- The owner turns this by hand to set a mower's cutting height: nine positions, 40° apart, each to be felt and seen.
- Datum: the roof it stands over, z = 0, and the spindle's axis.
- Spindle: 20 mm, ending at z = 15, with two flats 16 mm apart over the last 7 mm and a hole for a 3.9 mm tapping screw.
- Around it a fixed collar, 28 mm wide, ends at z = 3.8 and holds an O-ring that must not climb out.
- Detent: a sprung 5 mm ball at radius 23 mm, centre at z = 9.5 when seated; it can sink 1.2 mm. Its guide ends at z = 10.2.
- A pointer on the roof starts at radius 36 mm, in the same direction from the axis as the ball, and must stay visible. At the middle setting the spindle's flats run in that direction too. A lid closes at z = 28.
- Hand torque up to 1 N·m, with wet or gloved fingers. Sun and rain.
- 20,000 a year.

At 1 N·m a 66 mm knob needs about 1 / 0.033 = 30 N at its rim, which a wet hand can give. Eighteen small ribs around the edge help and bring it to nearly 69 mm, still inside the pointer. ASA keeps its colour and toughness in sun.

The knob is a shell, 2.5 mm thick on top, standing from z = 4 to 22. Its hub drops over the spindle, and two pads bear on the flats with 0.08 mm of play each. The hub's foot ends 0.2 mm above the collar and so keeps the O-ring in its seat.

With both flats equally far from the axis, the knob would also go on half a turn round. That is four and a half steps, so every notch and tick would then stand 20° off its setting. The pads are therefore drawn for flats 7.5 and 8.5 mm from the axis, still 16 mm apart. The spindle's designer is asked to move both flats 0.5 mm to suit: to the left, at the middle setting, as one looks from the axis to the pointer. Half a turn round, a pad then overlaps the spindle by 0.92 mm and the knob stops 6.8 mm too high, so it fits only one way. The flats must be moved before the knob is made: while both are still 8 mm from the axis, a pad overlaps the spindle by 0.42 mm either way round, and the knob doesn't go on at all.

A ring under the top runs over the ball at z = 11, clear of the guide. Its nine notches are 1 mm deep, within the 1.2 mm that the ball can sink. Nine engraved ticks on the top, at the same 40°, meet the pointer at each setting. But they are all alike, and alone wouldn't show which of the nine it is. So the numbers 1 to 9 are engraved inside the ticks in order of height, 5 mm high and 0.4 mm deep, between radius 14 and 19 mm. 1 is the lowest cut and 5 the middle one. A clockwise turn raises the cut, so the numbers climb counter-clockwise. Their feet point to the rim, to be read from the pointer's side, where the lid opens.

All of this draws up or down, so a plain two-part mould is enough. The screw's head lies in a recess.

The part in build123d (millimetres):

```python
"""Height knob."""

import math
from functools import cache
from build123d import *

DRAFT = 0.7
LARGE = (3.9, 13, 3.1, 4.4)
NOTCHES = 9
NUMERALS = ("782 13", "796413", "7931 46", "746 93", "974631", "971364", "793", "17931 46", "647931")  # 1 to 9, from the lowest cut; strokes from key to key of a keyboard's number pad
NUMBER_R = 16.5
SPINDLE_D = 20
SPINDLE_AF = 16
FLAT_SHIFT = 0.5  # both flats lie this far toward +y, so that the knob fits only one way
SPINDLE_TOP = 242
KNOB_D, KNOB_Z, KNOB_TOP, DETENT_R, BALL_D, BALL_Z = 66, 231, 249, 23, 5, 236.5
UP = Vector(0, 0, 1)


def lean(height, draft=DRAFT):
    return abs(height) * math.tan(math.radians(draft))


def outline(points, axis="z", at=0):
    """A closed wire square to an axis, through (u, v) or (u, v, corner radius): x, y for z; x, z for y; y, z for x."""
    put = {"z": lambda p: Vector(p[0], p[1], at), "y": lambda p: Vector(p[0], at, p[1]), "x": lambda p: Vector(at, p[0], p[1])}[axis]
    turns = []
    for before, here, after in zip(points[-1:] + points[:-1], points, points[1:] + points[:1]):
        corner = put(here)
        if len(here) < 3 or not here[2]:
            turns.append([corner])
            continue
        a, b = (put(before) - corner).normalized(), (put(after) - corner).normalized()
        half = math.radians(a.get_angle(b)) / 2
        reach = here[2] / math.tan(half)
        turns.append([corner + a * reach, corner + (a + b).normalized() * (here[2] / math.sin(half) - here[2]), corner + b * reach])
    edges = []
    for turn, following in zip(turns, turns[1:] + turns[:1]):
        if len(turn) == 3:
            edges.append(Edge.make_three_point_arc(*turn))
        edges.append(Edge.make_line(turn[-1], following[0]))
    return Wire(edges)


def grown(points, by):
    """The outline moved outward; rounded corners keep their centres."""
    ring = list(zip(points[-1:] + points[:-1], points, points[1:] + points[:1]))
    way = math.copysign(1, sum(p[0] * q[1] - p[1] * q[0] for _, p, q in ring))
    out = []
    for before, here, after in ring:
        a, b = (Vector(*here[:2]) - Vector(*before[:2])).normalized(), (Vector(*after[:2]) - Vector(*here[:2])).normalized()
        shift = (a + b).cross(UP) * (way * by / (1 + a.dot(b)))
        radius = [max(here[2] + by * way * math.copysign(1, a.cross(b).Z), 0.3)] if len(here) > 2 and here[2] else []
        out.append((here[0] + shift.X, here[1] + shift.Y, *radius))
    return out


def oblong(x0, x1, y0, y1, radius=0):
    return [(x0, y0, radius), (x1, y0, radius), (x1, y1, radius), (x0, y1, radius)]


def prism(points, start, end, axis="z", draft=0):
    """The outline drawn along an axis; with draft it narrows from start to end."""
    if draft:
        return blend([(points, start), (grown(points, -lean(end - start, draft)), end)], axis)
    way = {"x": Vector(1, 0, 0), "y": Vector(0, 1, 0), "z": UP}[axis]
    return Solid.extrude(Face(outline(points, axis, start)), way * (end - start))


def blend(sections, axis="z"):
    """Straight from outline to outline: [(points, place on the axis), ...]."""
    return Solid.make_loft([outline(points, axis, at) for points, at in sections], ruled=True)


def peg(d, start, end, at=(0, 0), axis="z", draft=0):
    """A round pin or hole, d across at start; with draft it narrows toward end."""
    way = math.copysign(1, end - start)
    origin, heading = {"z": ((at[0], at[1], start), (0, 0, way)), "y": ((at[0], start, at[1]), (0, way, 0)), "x": ((start, at[0], at[1]), (way, 0, 0))}[axis]
    plane, length = Plane(origin, z_dir=heading), abs(end - start)
    return Solid.make_cone(d / 2, d / 2 - lean(length, draft), length, plane) if draft else Solid.make_cylinder(d / 2, length, plane)


def radial(d, start, end, z, angle):
    """A round pin or hole that points outward from the upright axis."""
    return peg(d, start, end, (0, z), "x").rotate(Axis.Z, angle)


def round_about(shape, count, start=0):
    return [shape.rotate(Axis.Z, start + 360 * k / count) for k in range(count)]


def numeral(strokes):
    """The cuts for a number at angle 0, 5 mm high, with its foot toward the rim."""
    spot = lambda key: (NUMBER_R + 2.15 * (1 - (int(key) - 1) // 3), 1.15 * ((int(key) - 1) % 3 - 1))
    runs = [sorted((spot(a), spot(b))) for stroke in strokes.split() for a, b in zip(stroke, stroke[1:])]
    return [prism(oblong(x0 - 0.35, x1 + 0.35, y0 - 0.35, y1 + 0.35), KNOB_TOP - 0.4, KNOB_TOP + 1) for (x0, y0), (x1, y1) in runs]


def revolved(profile):
    """A piece of revolution from its half section."""
    with BuildPart() as piece:
        with BuildSketch(Plane.XZ):
            add(Face(outline(profile)))
        revolve(axis=Axis.Z)
    return piece.part


@cache
def make_knob():
    """Drawn with the roof at z = 227. The ring on the knob's underside has a notch for the ball at each of the nine settings, and its top a tick and a number."""
    r, under, track = KNOB_D / 2, KNOB_TOP - 2.5, BALL_Z + BALL_D / 2 - 1
    with BuildPart() as knob:
        add(revolved([(LARGE[3] / 2, SPINDLE_TOP), (LARGE[3] / 2, SPINDLE_TOP + 2.5), (9.6, SPINDLE_TOP + 2.5), (9.9, KNOB_TOP), (r - 0.4, KNOB_TOP, 2), (r, KNOB_Z), (r - 2.2, KNOB_Z), (r - 2.7, under), (DETENT_R + 1.4, under), (DETENT_R + 1.2, track),
                      (DETENT_R - 1.2, track), (DETENT_R - 1.4, under), (12.7, under), (12.4, KNOB_Z), (SPINDLE_D / 2 + 0.1, KNOB_Z), (SPINDLE_D / 2 - 0.03, SPINDLE_TOP)]))
        pads = (oblong(-7, 7, FLAT_SHIFT + SPINDLE_AF / 2 + 0.08, 10.4), oblong(-7, 7, -10.4, FLAT_SHIFT - SPINDLE_AF / 2 - 0.08))
        add([prism(pad, SPINDLE_TOP - 6.8, SPINDLE_TOP + 1, draft=-DRAFT) for pad in pads])
        add(round_about(peg(3.4, KNOB_Z, KNOB_TOP - 3, (r - 0.3, 0), draft=1.5), 2 * NOTCHES, 10))
        add(round_about(radial(BALL_D, DETENT_R - 3, DETENT_R + 3, BALL_Z, 0), NOTCHES) + round_about(prism(oblong(r - 11, r - 4, -0.6, 0.6), KNOB_TOP - 0.4, KNOB_TOP + 1), NOTCHES), mode=Mode.SUBTRACT)
        # 5 lies at the middle setting's tick
        add([cut.rotate(Axis.Z, 360 * (k - NOTCHES // 2) / NOTCHES) for k, strokes in enumerate(NUMERALS) for cut in numeral(strokes)], mode=Mode.SUBTRACT)
    return knob.part


result = make_knob()
```
